One flank of a robot's charging station, which stands on the floor against a wall. It carries the mains inlet and the controls.

Datum: centreline, back face, floor.
- The dock's outline is 372 mm from the centreline over the rear 120 mm, then narrows in a straight line to 295 mm at 220 mm from the back.
- The lid follows this outline and ends at 165 mm from the back. Its underside is at 290.5 mm over the rear 120 mm, then slopes down to 274 mm at its front edge.
- The base lies inside the flank: 370.4 mm from the centreline, then 2.1 mm inside the slanted line. Its underside is at 30 mm as far as 163 mm from the back, then rises to 66 mm at 215.
- A low front plate screws on with two M4, 279 mm from the centreline, at heights 84 and 119. Its front face is at 220 mm from the back, from 68 to 134 mm high; its top, with the underside at 132.5 mm, runs back level to 163. Above it the dock's front stands back at 163.
- Snap-in meter, body 82 × 32 mm, at 60 from the back, height 193.
- Selector switch for a 22.3 mm hole, at 60, height 250.
- C14 inlet, opening 27.5 × 32 mm, at 95, height 86.
- The charger inside gives off roughly 50 W; air must enter low down, but fingers must not.
- A fault must not leave the flank live; the steel base is earthed.
- 60 a year.

Mains is behind this flank, so it is steel and becomes one piece with the earthed base: 1.5 mm DC01, laser cut, bent, welded to the base and powder coated. The snap-in meter and inlet also grip a sheet of this thickness.

Two bends make the shape. The rear 120 mm are flat and hold every control. The cheek then turns in by about 38 degrees and follows the edges of base and lid. At its front a tab turns across, just behind the low front plate. Two clinch nuts in the tab take that plate's screws, since 1.5 mm is too thin to tap.

The openings are cut in the flat, before bending, so they stay true to each other. Seven slots, 42 × 3 mm, lie beside the inlet from 72 to 132 mm above the floor, where cool air enters. At 3 mm high they keep fingers out. The upper edge stays 0.2 mm below the lid at the rear, and about 2 mm at the cheek's front, so that the lid drops on freely.

The model, in CadQuery:

```python
"""Dock right side. x runs from the centreline and z up from the floor; the back face is at y = 705, and y falls toward the front."""

from math import atan2, cos, degrees, radians, sin, tan
import cadquery as cq

SKIN = 1.5
SEAM = 0.5
BUTTON_HOLE = 22.3
DOCK_HALF, DOCK_BACK, DOCK_SIDE_Y, DOCK_FACE_Y, DOCK_LEDGE_Y, DOCK_LEDGE_HALF = 372, 705, 585, 542, 485, 295
DOCK_Z = 30
DOCK_CHIN_Z = 68
DOCK_LEDGE_Z = 134
DOCK_BROW_Z = 276
DOCK_TOP_Z = 292
LEDGE_SCREWS = [(279, z) for z in (84, 119)]
DOCK_MID_Y, METER, METER_Z, DOCK_KNOB_Z = 645, (88, 38), 193, 250
DOCK_VENTS, DOCK_VENT_Z, DOCK_VENT_PITCH = 7, 72, 10
VENT_LENGTH, VENT_Y = 42, 657
INLET, INLET_Y, INLET_Z = (27.5, 32), 610, 86  # IEC 60320 C14
CLINCH_HOLE = {4: 5.4}
DEPTH = 8  # reach of the cutters to each side of a face
BEND = 2 * SKIN  # outer bend radius


def dock_half(y):
    """The dock's half width along its slanted cheeks."""
    return DOCK_LEDGE_HALF + (DOCK_HALF - DOCK_LEDGE_HALF) * (y - DOCK_LEDGE_Y) / (DOCK_SIDE_Y - DOCK_LEDGE_Y)


def bend(centre, start, end, bottom, top):
    """An upright sheet metal bend between two directions in plan, in degrees."""
    def at(radius, angle):
        return (centre[0] + radius * cos(radians(angle)), centre[1] + radius * sin(radians(angle)))

    middle = (start + end) / 2
    return (
        cq.Workplane("XY", origin=(0, 0, bottom))
        .moveTo(*at(BEND, start))
        .threePointArc(at(BEND, middle), at(BEND, end))
        .lineTo(*at(BEND - SKIN, end))
        .threePointArc(at(BEND - SKIN, middle), at(BEND - SKIN, start))
        .close()
        .extrude(top - bottom)
    )


def window(width, height, radius, points):
    """Cutters for rounded rectangles in the flank."""
    return (
        cq.Workplane("YZ", origin=(DOCK_HALF - DEPTH, 0, 0))
        .pushPoints(points)
        .rect(width, height)
        .extrude(2 * DEPTH)
        .edges("|X")
        .fillet(radius)
    )


tab_y, roof, shelf = DOCK_LEDGE_Y + SKIN, DOCK_TOP_Z - SKIN - 0.2, DOCK_LEDGE_Z - SKIN - 0.2
slant = atan2(DOCK_HALF - DOCK_LEDGE_HALF, DOCK_SIDE_Y - DOCK_LEDGE_Y)
turn = degrees(slant)

# The flat walls stop short of their shared corners by these setbacks
side_setback = BEND * tan(slant / 2)
tab_setback = BEND * tan(radians(90 - turn) / 2)

# Flank
flank_y = DOCK_SIDE_Y + side_setback
flank = cq.Workplane("XY").box(SKIN, DOCK_BACK - flank_y, roof - DOCK_Z, centered=False).translate((DOCK_HALF - SKIN, flank_y, DOCK_Z))

# Cheek, with its outline given by y and z
back_run, front_run = side_setback * cos(slant), tab_setback * cos(slant)
cheek_top = roof - (roof - DOCK_BROW_Z + 3) * back_run / (DOCK_SIDE_Y - DOCK_FACE_Y - SEAM)
outline = [
    (DOCK_SIDE_Y - back_run, DOCK_Z),
    (DOCK_SIDE_Y - back_run, cheek_top),
    (DOCK_FACE_Y + SEAM, DOCK_BROW_Z - 3),
    (DOCK_FACE_Y + SEAM, shelf),
    (tab_y + 8, shelf),
    (tab_y + front_run, shelf - 2 + 2 * front_run / 8),
    (tab_y + front_run, DOCK_CHIN_Z - (DOCK_CHIN_Z - DOCK_Z) * front_run / (DOCK_FACE_Y - tab_y)),
    (DOCK_FACE_Y, DOCK_Z),
]
cheek_plane = cq.Plane(
    origin=(DOCK_HALF, DOCK_SIDE_Y, 0),
    xDir=(sin(slant), cos(slant), 0),
    normal=(cos(slant), -sin(slant), 0),
)
cheek = (
    cq.Workplane(cheek_plane)
    .polyline([((y - DOCK_SIDE_Y) / cos(slant), z) for y, z in outline])
    .close()
    .extrude(-SKIN)
)

# Tab behind the ledge
tab_x = dock_half(tab_y) - tab_setback
tab_end = DOCK_LEDGE_HALF - 30
tab = (
    cq.Workplane("XY")
    .box(tab_x - tab_end, SKIN, shelf - 2 - DOCK_CHIN_Z, centered=False)
    .translate((tab_end, tab_y, DOCK_CHIN_Z))
)

side = (
    flank
    .union(bend((DOCK_HALF - BEND, flank_y), 0, -turn, DOCK_Z, cheek_top))
    .union(cheek)
    .union(bend((tab_x, tab_y + BEND), -turn, -90, DOCK_CHIN_Z, shelf - 2))
    .union(tab)
)

# Openings in the flank
side = (
    side
    .cut(window(METER[0] - 5.6, METER[1] - 5.6, 1, [(DOCK_MID_Y, METER_Z)]))
    .cut(window(VENT_LENGTH, 3, 1.2, [(VENT_Y, DOCK_VENT_Z + k * DOCK_VENT_PITCH) for k in range(DOCK_VENTS)]))
    .cut(window(*INLET, 1, [(INLET_Y, INLET_Z)]))
    .cut(
        cq.Workplane("YZ", origin=(DOCK_HALF - DEPTH, 0, 0))
        .center(DOCK_MID_Y, DOCK_KNOB_Z)
        .circle(BUTTON_HOLE / 2)
        .extrude(2 * DEPTH)
    )
)

# Clinch holes in the tab
result = side.cut(
    cq.Workplane("XZ", origin=(0, DOCK_LEDGE_Y + DEPTH, 0))
    .pushPoints(LEDGE_SCREWS)
    .circle(CLINCH_HOLE[4] / 2)
    .extrude(2 * DEPTH)
)
```
